In a pocket, the inhaler's mouthpiece and air inlets need a cover that stays attached. Dimensions: y up from the inhaler's base, x from the mouthpiece's centre, z forward from mid-thickness.

The mouthpiece ends at y 83.7 in an oval of 23 × 12.2 mm. It rises from a deck 40 mm long at y 71, with inlets at x ±15.9. The cover's seat is an arc of 33 mm radius, lowest at y 66.6.

The rear shell has two hinge pins at x ±4.2, y 68.4, z −14.6, each in a gap 4.4 mm wide. They are 2.6 mm in diameter, with flats above and below, 2.1 mm apart. Fins on the shell stop the cover at 175 degrees.

At the front a springy catch, 4.1 mm wide, stands at x 0 and y 67.3, with its nose at z 11.75 and 0.55 mm of hook.

It is opened twice a day for a month, and a machine fits it by a straight push. Production is 2,000,000 a year.

Polypropylene suits jaws that must spread once and a bead that is snapped over daily. The cap is a hollow cover with walls of about 1.2 mm that taper upward for draft. It is 86.3 mm high above the inhaler's base, so its inside clears the mouthpiece by 1.4 mm. Two ribs 0.75 mm thick, arched over the mouthpiece, stiffen it.

The hinge is two open jaws, 3.8 mm wide, with bores of 2.8 mm. Their mouths are 1.6 mm and face down when the cap is shut. At half open they meet the pins across the flats and spread only 0.5 mm to snap on. Shut or fully open they face nearly the full 2.6 mm, so the cap stays on in use. This also turns the mouths square to the prying at the open stop, where the thicker leg bears the load.

A small bead inside the front wall snaps behind the catch. The rear wall is cut away round the hinge so that the cap swings clear of deck and fins.

CAD program (CadQuery, mm):

```python
"""Cap. Built shut, where it covers the mouthpiece."""

import cadquery as cq

gap = 0.25
draft = 0.6
half = 13
saddle_y, saddle_r = 99.6, 33  # the curve on which the cap's rim sits
notch_w = 4.6
deck_l = 40
deck_y = 71
cap_rows = [(64, 26, 13.1), (70, 24.2, 13), (74.5, 21.8, 12.7), (79, 18.8, 12), (83, 15.6, 11), (86.3, 12.6, 9.6)]
cap_t = 1.2
cap_corner = 7.5
cap_crown = 3
rib_x = 13
bead_z = 11.2
bead_y = 66.7
hinge_back = 14.6
hinge_y = 68.4
hinge_d = 2.6
fin_r = 2.1
fin_w = 1.4
jaw_r, jaw_off, jaw_mouth, jaw_x, jaw_w = 2.5, 0.3, 1.6, 4.2, 3.8
hinge_reach, hinge_top = jaw_x + jaw_w / 2 + gap + fin_w, hinge_y + fin_r + gap


def level(y):
    """A sketch plane across the inhaler at height y; its own y runs toward the back."""
    return cq.Plane(origin=(0, y, 0), xDir=(1, 0, 0), normal=(0, 1, 0))


def block(x0, x1, y0, y1, z0, z1):
    return cq.Workplane("XY").box(x1 - x0, y1 - y0, z1 - z0, centered=False).translate((x0, y0, z0))


def saddle(grow=0):
    """All that lies above the cap's seat."""
    return (
        cq.Workplane("XY")
        .transformed(rotate=(-30, 0, 0))
        .moveTo(0, saddle_y)
        .circle(saddle_r + grow)
        .revolve(60, (0, 0, 0), (1, 0, 0))
    )


def cap_form(inset=0):
    wires = []
    for y, a, b in cap_rows:
        down, ends, sides = (1, 0.4, 0.6) if y == cap_rows[-1][0] else (0, 1.2, 1)  # keeps the sloping wall even
        section = (
            cq.Sketch()
            .rect(2 * (a - inset * ends), 2 * (b - inset * sides))
            .vertices()
            .fillet(cap_corner - inset)
        )
        wires += [face.outerWire() for face in section.moved(cq.Location(level(y - inset * down)))]
    form = cq.Solid.makeLoft(wires)
    return cq.Workplane(obj=form).edges(">Y").fillet(cap_crown - inset)


def under_rear_rim():
    """Cut from the cap's rear wall, so that it swings clear of deck and hinge"""
    return block(-40, 40, 50, hinge_y - 0.2, -30, 0).union(
        block(-hinge_reach - gap, hinge_reach + gap, 50, hinge_top, 0.5 - hinge_back, 0)
    )


# two ribs, arched over the mouthpiece
arch = (
    cq.Sketch()
    .polygon([(deck_y - 1.5, -half - 1), (deck_y + 12, 0), (deck_y - 1.5, half + 1), (deck_y - 1.5, -half - 1)])
    .vertices(">X")
    .fillet(3.5)
)
ribs = (
    cq.Workplane(level(deck_y))
    .rarray(2 * rib_x, 1, 2, 1)
    .rect(0.75, 2 * half)
    .extrude(16, taper=-draft)
    .cut(cq.Workplane("YZ", origin=(-deck_l / 2, 0, 0)).placeSketch(arch).extrude(deck_l))
)

# catch bead, and the pad over which the core leaves
bead = (
    cq.Workplane("YZ", origin=(0.3 - notch_w / 2, bead_y, bead_z))
    .polyline([(-0.9, 2), (-0.9, 0.5), (-0.3, 0), (0, 0), (0.8, 0.9), (2.4, 0.9), (2.4, 0), (15, -0.15), (15, 2)])
    .close()
    .extrude(notch_w - 0.6)
)

room = cap_form(cap_t).cut(ribs).cut(bead)
piece = cap_form().cut(room).intersect(saddle(-0.1)).cut(under_rear_rim())

inner = hinge_back - half + cap_t - 0.2
for x in (-jaw_x, jaw_x):  # hinge jaws, whose mouths lie square to the prying of the open stop; the thick leg bears it
    side = cq.Workplane("YZ", origin=(x - jaw_w / 2, hinge_y, -hinge_back))
    leg = (
        side.polyline([
            (0, jaw_r - jaw_off - 0.05),
            (1.9, -1.5),
            (5.2, inner - 0.6),
            (5.2, inner),
            (hinge_top - hinge_y, inner),
        ])
        .close()
        .extrude(jaw_w)
    )
    mouth = (
        side.polyline([
            (0, jaw_mouth / 2),
            (-1.5, jaw_mouth / 2),
            (-3, jaw_mouth),
            (-3, -jaw_mouth),
            (-1.5, -jaw_mouth / 2),
            (0, -jaw_mouth / 2),
        ])
        .close()
        .extrude(jaw_w)
    )
    pin = side.circle(hinge_d / 2 + 0.1).extrude(jaw_w)
    jaw = side.moveTo(0, -jaw_off).circle(jaw_r).extrude(jaw_w).union(leg).cut(pin).cut(mouth)
    piece = piece.union(jaw)

result = piece
```
